The fixed pole of a proportional gas valve closes the top of the plunger's tube, carries the coil's flux and holds the spring adjuster, at 0.6 MPa on test. With z up from the pole's lower end: the plunger's Ø11.7 nose, 1.5 long, is level with z 0 when shut and rises 0.6; the tube is Ø14 inside, Ø15 outside and ends at z 2.4; the coil's bobbin has a Ø15.3 bore, and the yoke ring below it, which also slides on over the pole and its weld, a Ø15.1 bore; and a steel yoke plate with a Ø13 hole lies from z 20 to 24, under a 1.6 washer and a 3 mm M10 × 1 nut tightened to 2 N·m. Inside work a Ø4.2 spring and, above z 3.2, an adjuster with a Ø4.4 stem, a 3 × 1 O-ring at z 8.9 and an M6 × 0.75 thread from z 22.2 to 30.2; 4,000 poles a year.

All its features share one axis, so it is turned, from 430 because it must be both magnetic and stainless.

The lower end is a Ø12.2 cup, 1.4 deep, that takes the nose with 0.25 mm of air all round. Its rim thins from 0.9 to 0.4 mm at the tip, so it saturates there and the pull rises gently with lift. A Ø13.97 spigot centres the pole in the tube, and a Ø15 shoulder lies flush with the tube's outside for a weld all round. This is a laser seam without filler, kept flush, as the yoke ring leaves it only 0.05 mm a side.

That shoulder ends 0.4 mm below the yoke plate, and the next step 0.8 mm below the washer, so the nut clamps the plate and not the pole.

The Ø4.5 bore guides the spring and seals on the O-ring, with a cone above it to ease the ring in. Under the nut, the Ø8.6 thread relief leaves 1.3 mm of wall; the nut's pull of about 1 kN makes 34 MPa there.

The model, in build123d:

```python
"""Pole. The fixed pole. Its tapered cup takes the plunger's nose, so the pull follows the current rather than the lift.
The pole's lower end, the brief's z 0, is at z 30 here."""

from build123d import *

SPACER_L = 4
WAVE_H = 1
PLAY = 0.03
CHAMBER_H = 4
LEAF_T = 0.1
LEAF_SPAN = 12
LEAF_Z = WAVE_H + SPACER_L - CHAMBER_H
PLUNGER_Z = LEAF_Z + LEAF_SPAN + 2 * LEAF_T
GUIDE_BORE = 14
GUIDE_D = 15
CUP_D = 12.2
CUP_L = 1.4
HUB_TOP = 16
PLUNGER_L = 16.8
POLE_Z = PLUNGER_Z + PLUNGER_L + CUP_L
GUIDE_TOP = POLE_Z + 1
SPRING_BORE = 4.5
CAN_L = 26
YOKE_T = 4
YOKE_BORE = 13
RING_L = 8
COIL_Z = HUB_TOP + RING_L
YOKE_Z = COIL_Z + CAN_L
WASHER_Z = YOKE_Z + YOKE_T
WASHER_T = 1.6
NUT_Z = WASHER_Z + WASHER_T
NUT_D = 10
NUT_T = 3
POLE_TOP, POLE_SHOULDER, POLE_RELIEF, POLE_NECK = NUT_Z + NUT_T + 1.6, WASHER_Z - 0.8, WASHER_Z + 0.8, 8.6
TRIM_D = 6
TRIM_PITCH = 0.75
TRIM_TAP = 14


def half_section(*corners):
    """Half section of a round piece, from (diameter, z) corners."""
    with BuildSketch(Plane.XZ) as section:
        with BuildLine():
            Polyline([(d / 2, z) for d, z in corners], close=True)
        make_face()
    return section.sketch


def groove(root, low, high):
    revolve(half_section((root, low), (3 * root, low), (3 * root, high), (root, high)), mode=Mode.SUBTRACT)


def core_depth(depth, pitch):
    return round(depth + 1.6 * pitch, 1)


POLE_STUD = [(NUT_D - 1.4, POLE_TOP), (NUT_D, POLE_TOP - 0.7), (NUT_D, POLE_SHOULDER),
             (YOKE_BORE - 0.2, POLE_SHOULDER), (YOKE_BORE - 0.2, YOKE_Z - 0.4), (GUIDE_D, YOKE_Z - 0.4)]
POLE_SPIGOT = [(CUP_D + 0.8, POLE_Z - CUP_L), (GUIDE_BORE - PLAY, POLE_Z), (GUIDE_BORE - PLAY, GUIDE_TOP), (GUIDE_D, GUIDE_TOP)]
LEAD_IN_Z = POLE_TOP - core_depth(TRIM_TAP, TRIM_PITCH)
POLE_LEAD_IN = [(TRIM_D - TRIM_PITCH, LEAD_IN_Z), (SPRING_BORE, LEAD_IN_Z - 1)]  # eases the stem's O-ring into its bore

with BuildPart() as pole:
    revolve(half_section((0, POLE_TOP), *POLE_STUD, *reversed(POLE_SPIGOT), (0, POLE_Z - CUP_L)))
    groove(POLE_NECK, POLE_SHOULDER, POLE_RELIEF)
    Hole(SPRING_BORE / 2, POLE_TOP)
    Hole(CUP_D / 2, POLE_Z)
    with Locations((0, 0, POLE_TOP)):
        Hole(TRIM_D / 2, TRIM_TAP)
    revolve(half_section((0, POLE_TOP), (TRIM_D - TRIM_PITCH, POLE_TOP), *POLE_LEAD_IN, (0, POLE_Z)), mode=Mode.SUBTRACT)

result = pole.part
```
